Inside a sealed tube of 94 mm bore, a crosswise support carries a small hose pump on its after face and a charger board on its forward face. Positions are across and up from the tube's axis, seen from aft. Three M3 rods pass at 40 mm radius, at 90, 210 and 330 degrees, with spacers clamping both faces. The pump weighs 0.2 kg. Its 25 mm motor, which is screwed to its housing, passes through at (0, -12); the pump's four M3 screws lie 22.5 either side of that and 15 above and below. A 6 mm hose passes at (-15.6, 26), or up to 1 mm lower within the plate, where it is still bending. The board has two M2.5 screws at (-6.5, 20) and (26.5, 20). A 6 mm leak probe sits at (0, -40.5), and leads must pass on both sides. The pump's torque peaks at 0.25 N m. It's dry in there, and we build 20 a year.

Everything here is a hole in a flat plate, so it is lasered from 3 mm ABS sheet, which also insulates the board's screws.

The load is slight. The motor is screwed to the pump's housing, so the 0.25 N m is taken up between the two and doesn't reach the plate. The pump's weight does, and puts 0.2 x 9.8 / 4 = 0.5 N on each of its four screws.

The disc is 92 mm across, 1 mm clear of the tube all round, so the tube slides over the finished rack. Rod holes are 3.3 mm. The motor gets 25.4 mm, 0.2 mm clear all round. The pump's screws can shift 0.4 mm in their 3.4 mm holes, here and in the housing, so it is the motor's hole that locates the pump, which is near enough. The hose gets a 12 mm hole, centred 1 mm low for the bend and wide enough not to chafe.

Two 11 mm holes at 37.5 mm either side take the leads. They leave 2.7 mm to the rim, and the probe's hole 2.3 mm, which is little but carries nothing.

The model, in build123d:

```python
"""Pump rib."""

import math
from build123d import *

PLAY = 0.3
M3_CLEAR = 3.4
M25_CLEAR = 2.7
ROD_ANGLES = (90, 210, 330)
SHEET = 3
RIB_D = 92
RACK_R = 40
TRAY_Z = -15
TAB_W = 9
TRAY_PLAY = 0.4
WAY_Y, WAY_Z, WAY_D = 37.5, -5, 11
PROBE_AT = (0, -40.5)
SENSOR_D = 6
CHARGER_AT = (10, 20)
CHARGER_HOLES = [(-16.5, 0), (16.5, 0)]
PUMP_Z = -12
PUMP_H = 46
PUMP_SCREWS = [(y, z) for y in (-22.5, 22.5) for z in (-15, 15)]
HOSE_D = 6
HOSE_BEND = 18
HOSE_STOP_L = 2.5
PINCH = 1.6
STOP_POCKET = 5.5
STOP_SEAT = PUMP_H / 2 - STOP_POCKET
ROLLER_D = 10
ROLLER_R = 12
TRACK_R = ROLLER_R + ROLLER_D / 2 + PINCH
HOSE_R = TRACK_R - HOSE_D / 2
HOSE_Z = PUMP_Z + STOP_SEAT + HOSE_STOP_L + HOSE_BEND
GEAR_MOTOR_D = 25
CUT = Mode.SUBTRACT


def polar(r, angle):
    return r * math.cos(math.radians(angle)), r * math.sin(math.radians(angle))


def rib_outline(tabs=(), holes=(), windows=()):
    """A rib as seen from aft: rod holes, cable ways, and its own holes (y, z, d), with y across and z up. This rib has no tabs or windows."""
    with BuildSketch() as rib:
        Circle(RIB_D / 2)
        with Locations([polar(RACK_R, angle) for angle in ROD_ANGLES]):
            Circle(3.3 / 2, mode=CUT)
        with Locations((WAY_Y, WAY_Z), (-WAY_Y, WAY_Z)):
            Circle(WAY_D / 2, mode=CUT)
        for y in tabs:
            with Locations((y, TRAY_Z + SHEET / 2), (-y, TRAY_Z + SHEET / 2)):
                Rectangle(TAB_W + TRAY_PLAY, SHEET + TRAY_PLAY, mode=CUT)
        for y, z, d in holes:
            with Locations((y, z)):
                Circle(d / 2, mode=CUT)
        for y, z, w, h in windows:
            with Locations((y, z)):
                RectangleRounded(w, h, 4, mode=CUT)
    return rib.sketch


holes = [(0, PUMP_Z, GEAR_MOTOR_D + 0.4), (-HOSE_R, HOSE_Z - 1, 12), (*PROBE_AT, SENSOR_D + PLAY), *[(y, PUMP_Z + z, M3_CLEAR) for y, z in PUMP_SCREWS],
         *[(CHARGER_AT[0] - u, CHARGER_AT[1] + v, M25_CLEAR) for u, v in CHARGER_HOLES]]
with BuildPart() as rib:
    extrude(rib_outline(holes=holes), SHEET)

result = rib.part
```
